Inside each of the two fingers of a child's prosthetic hand is a stiff core. Both fingers use the same one, so we need 600 a year. Coordinates are from the pivot, in mm, x toward the palm and y up the finger.

- Pivot: a bronze bush, 8.03 across, is pressed in.
- Drive: a steel pin, 4.015 across, is pressed in at (4.5, 12.7).
- Between the gear sector on one side and the bush's flange on the other there are 4 mm.
- Fingertip: a rubber cap with its mouth at (26.9, 43.8), pointing 7.5° above x. Its socket is 4.5 high, 4.1 wide and 10.05 deep, and it is bonded.
- Between y = 17 and the cap, a soft skin 7 wide is moulded round the core. It must never slide or peel.

Load: 50 N on the tip at (42, 46), bending the finger back at 130° from x. It has to survive a 1 m drop.

The gap fixes the thickness at 4 mm, so the core is a flat profile. It is drilled, reamed and milled from 7075-T6 plate, then faced to thickness and anodised. Pivot and pin holes are reamed together, since their distance has to match the sector's.

From the pivot the outline rises about 10 mm wide, then bends toward the palm and narrows to the tip. It ends in a peg 4.4 × 4 mm and 10 mm long, which leaves the cap 0.05 mm of glue all round.

Three 3 mm holes let the moulded skin run through from side to side, so it is locked and not just stuck on. The outermost hole is the weakest place. The core is 6 mm wide there, and the load acts 27.5 mm away: 50 × 27.5 / 21 mm³ = 65 MPa. The strong alloy keeps a large reserve for a fall on the fingertips, which remains to be tested.

The part in FreeCAD (millimetres):

```python
"""Finger core."""

import math

import FreeCAD as App
import Part
from FreeCAD import Vector


def polar(radius, angle, about=(0, 0)):
    return (about[0] + radius * math.cos(math.radians(angle)), about[1] + radius * math.sin(math.radians(angle)))


LINK_ARM = (13.5, 70.5)
LINK_PIN = polar(*LINK_ARM)
CORE_T = 4
PIVOT_BUSH_D = 8
PEG_H = 4.4
PEG_L = 10
PEG_R = 1.5
FINGER_TIP = ((26.9, 43.8), 7.5)
PIN_D, KEY_HOLE_D = 4, 3


def at_tip(tip, along, left):
    """A point so far along a digit's last joint, and so far to its left."""
    return polar(left, tip[1] + 90, polar(along, tip[1], tip[0]))


def peg(tip):
    return [(*at_tip(tip, PEG_L, -PEG_H / 2), PEG_R), (*at_tip(tip, PEG_L, PEG_H / 2), PEG_R)]


FINGER_CORE = [(-4.2, -8, 1), (4.8, -8, 6), (8.4, 12.7, 10), (7.3, 18.5, 8), (10.8, 28.7, 9),
               (*at_tip(FINGER_TIP, -1.8, -PEG_H / 2), 3), *peg(FINGER_TIP), (*at_tip(FINGER_TIP, -2.6, PEG_H / 2), 5),
               (1.6, 31.1, 14), (-1.9, 17, 20), (-3.3, 5, 5), (-7.3, 0.4, 6)]
FINGER_KEYS = [(3.8, 22.5), (7.2, 30.5), (14.5, 36)]


def contour(corners):
    """A face inside corners that run anticlockwise: (x, y, radius) is a rounded corner."""
    spots = [Vector(x, y, 0) for x, y, _ in corners]
    bends = []
    for k, spot in enumerate(spots):
        radius = corners[k][2]
        before = (spot - spots[k - 1]).normalize()
        after = (spots[(k + 1) % len(spots)] - spot).normalize()
        half = before.getAngle(after) / 2
        back = radius * math.tan(half)
        inward = (after - before).normalize()
        middle = spot + inward * (radius / math.cos(half) - radius)
        bends.append((spot - before * back, middle, spot + after * back))
    edges = []
    for (first, middle, last), (following, _, _) in zip(bends, bends[1:] + bends[:1]):
        edges.append(Part.Arc(first, middle, last).toShape())
        edges.append(Part.LineSegment(last, following).toShape())
    return Part.Face(Part.Wire(edges))


def make_finger_core():
    profile = contour(FINGER_CORE)
    profile.translate(Vector(0, 0, -CORE_T / 2))
    core = profile.extrude(Vector(0, 0, CORE_T))
    holes = []
    for places, d in (([(0, 0)], PIVOT_BUSH_D), ([LINK_PIN], PIN_D), (FINGER_KEYS, KEY_HOLE_D)):
        for x, y in places:
            holes.append(Part.makeCylinder(d / 2, CORE_T + 2, Vector(x, y, -CORE_T / 2 - 1)))
    return core.cut(holes)


result = make_finger_core()
Part.show(result)
```
